Behind each corner light of a cart, 400 a year, a housing closes off the back of an opal lens and holds a 24 V, 3 W LED strip, 12 mm wide and 2 mm thick, whose 4 mm lead leaves at the back. The lens's inner face is the datum: it curves through 81° at 126.5 mm radius, and the lit window is 52 mm high and runs on 11 mm past one end of the curve and 25 mm past the other, with 8 mm of lens beyond it on all sides to bond to. Left and right corners are mirror images, and the lamp must keep out dust.

At 400 a year a plain two-part mould is worth having, provided that one shape fits all four corners. So the housing is the same above and below its middle height. Turned upside down, it changes hand.

It is a curved ABS trough with 2 mm walls, 12 mm deep. Its cavity is 1 mm larger than the window all round, so no edge shows through. The rim lands on the lens's border and is bonded there, which seals out dust. The strip lies on the floor, 8 mm from the lens.

The mould opens along the middle of the curve. The end walls then lean about 40° and release freely. The long walls have 4° of draft, which is still 3° along the pull at the ends of the curve. Inner floor edges are rounded 1.5 mm along the sides and 1 mm at the ends. The 6 mm lead hole would need a slide, so it is drilled, and the gap round the 4 mm lead must be sealed against dust.

The part in build123d (millimetres):

```python
"""Lamp housing, drawn in its place at one corner of the cart.

The origin is the cart's middle in plan, at the housing's middle height. The shell is the cart's outer skin,
and the lens's inner face, on which the rim lands, lies 3.5 mm inside the shell's outer face.
"""

import math
from build123d import *

LENGTH = 1100
WIDTH = 900


def sin(degrees):
    return math.sin(math.radians(degrees))


def cos(degrees):
    return math.cos(math.radians(degrees))


def tan(degrees):
    return math.tan(math.radians(degrees))


BUMPER_OUT = 12
HALF_L, HALF_W = LENGTH / 2 - BUMPER_OUT, WIDTH / 2 - BUMPER_OUT
SHELL_T = 1.5
CORNER_R = 130
END_ANGLE = 9
END_FLAT = 60
BOW_R = (HALF_W - CORNER_R * (1 - sin(END_ANGLE)) - END_FLAT * cos(END_ANGLE)) / sin(END_ANGLE)
SIDE_X = HALF_L - CORNER_R * cos(END_ANGLE) - END_FLAT * sin(END_ANGLE) - BOW_R * (1 - cos(END_ANGLE))
LIGHT_X = 368
LIGHT_PAST = 25
LIGHT_H = 52
LENS_T = 2
LAMP_DEPTH = 12
LAMP_WALL = 2
LAMP_DRAFT = 4
MID_SIDE = (0, -HALF_W, 0)
CORNER = (CORNER_R, 90 - END_ANGLE)
TO_FLAT = [SIDE_X, CORNER]
LAMP_LEAD = TO_FLAT + [LIGHT_PAST / 2]
NORMAL = {"X": (1, 0, 0), "-X": (-1, 0, 0), "Y": (0, 1, 0), "-Y": (0, -1, 0), "Z": (0, 0, 1), "-Z": (0, 0, -1)}


def facing(origin, z_way, x_way=None):
    """The place whose own Z (and X) point those ways."""
    return Plane(origin, x_dir=NORMAL.get(x_way, x_way), z_dir=NORMAL.get(z_way, z_way)).location


def after(spot, runs):
    """The x, y and heading that a row of straights and turns leads to."""
    x, y, way = spot
    for run in runs:
        radius, turn = run if isinstance(run, tuple) else (0, 0)
        chord = 2 * radius * sin(abs(turn) / 2) if turn else run
        x, y, way = x + chord * cos(way + turn / 2), y + chord * sin(way + turn / 2), way + turn
    return x, y, way


def beside(spot, off):
    x, y, way = spot
    return x + off * sin(way), y - off * cos(way)


def track(spot, runs, off=0):
    with BuildLine() as line:
        for run in runs:
            end = after(spot, [run])
            if isinstance(run, tuple):
                ThreePointArc(beside(spot, off), beside(after(spot, [(run[0], run[1] / 2)]), off), beside(end, off))
            else:
                Line(beside(spot, off), beside(end, off))
            spot = end
    return line.wire()


def on_wall(runs, z, off=0):
    """A place on the shell's wall, its Z outward and its X along the wall."""
    spot = after(MID_SIDE, runs)
    return facing((*beside(spot, off), z), (sin(spot[2]), -cos(spot[2]), 0), (cos(spot[2]), sin(spot[2]), 0))


def light_stretch(more):
    return [LIGHT_X - more], [SIDE_X - LIGHT_X + more, CORNER, LIGHT_PAST + more]


def outline(points, plane=Plane.XY):
    with BuildSketch(plane) as face:
        with BuildLine():
            Polyline(*points, close=True)
        make_face()
    return face.sketch


def swept(stretch, section, z):
    """A section (outward, up) led along a stretch of the shell's outline at height z."""
    lead, runs = stretch
    spot = after(MID_SIDE, lead)
    across = Plane((spot[0], spot[1], z), x_dir=(sin(spot[2]), -cos(spot[2]), 0), z_dir=(-cos(spot[2]), -sin(spot[2]), 0))
    with BuildPart() as part:
        sweep(across * section, Pos(Z=z) * track(spot, runs))
    return part.part


LENS_BACK = -SHELL_T - LENS_T
LAMP_FLOOR = LENS_BACK - LAMP_DEPTH + LAMP_WALL


def lamp_trough(wall):
    """The housing's hollow, or with a wall its outside. Its sides have draft, and it is open toward the lens."""
    floor, half = LAMP_FLOOR - wall, LIGHT_H / 2 + 1 + wall
    narrow = half - (LENS_BACK - floor) * tan(LAMP_DRAFT)
    with BuildSketch() as section:
        add(outline([(floor, -narrow), (LENS_BACK, -half), (LENS_BACK, half), (floor, narrow)]))
        fillet(section.vertices().group_by(Axis.X)[0], 1.5 + wall)
    with BuildPart() as trough:
        add(swept(light_stretch(1 + wall), section.sketch, 0))
        ends = trough.faces().filter_by(GeomType.PLANE).filter_by(lambda face: abs(face.area - section.sketch.area) < 1)
        fillet([edge for end in ends for edge in end.edges().sort_by(SortBy.LENGTH)[:-1]], 1 + wall)
    return trough.part


with BuildPart() as housing:
    add(lamp_trough(LAMP_WALL))
    add(lamp_trough(0), mode=Mode.SUBTRACT)
    with Locations(on_wall(LAMP_LEAD, 0, LAMP_FLOOR)):
        Hole(3, 2 * LAMP_WALL)

result = housing.part
```
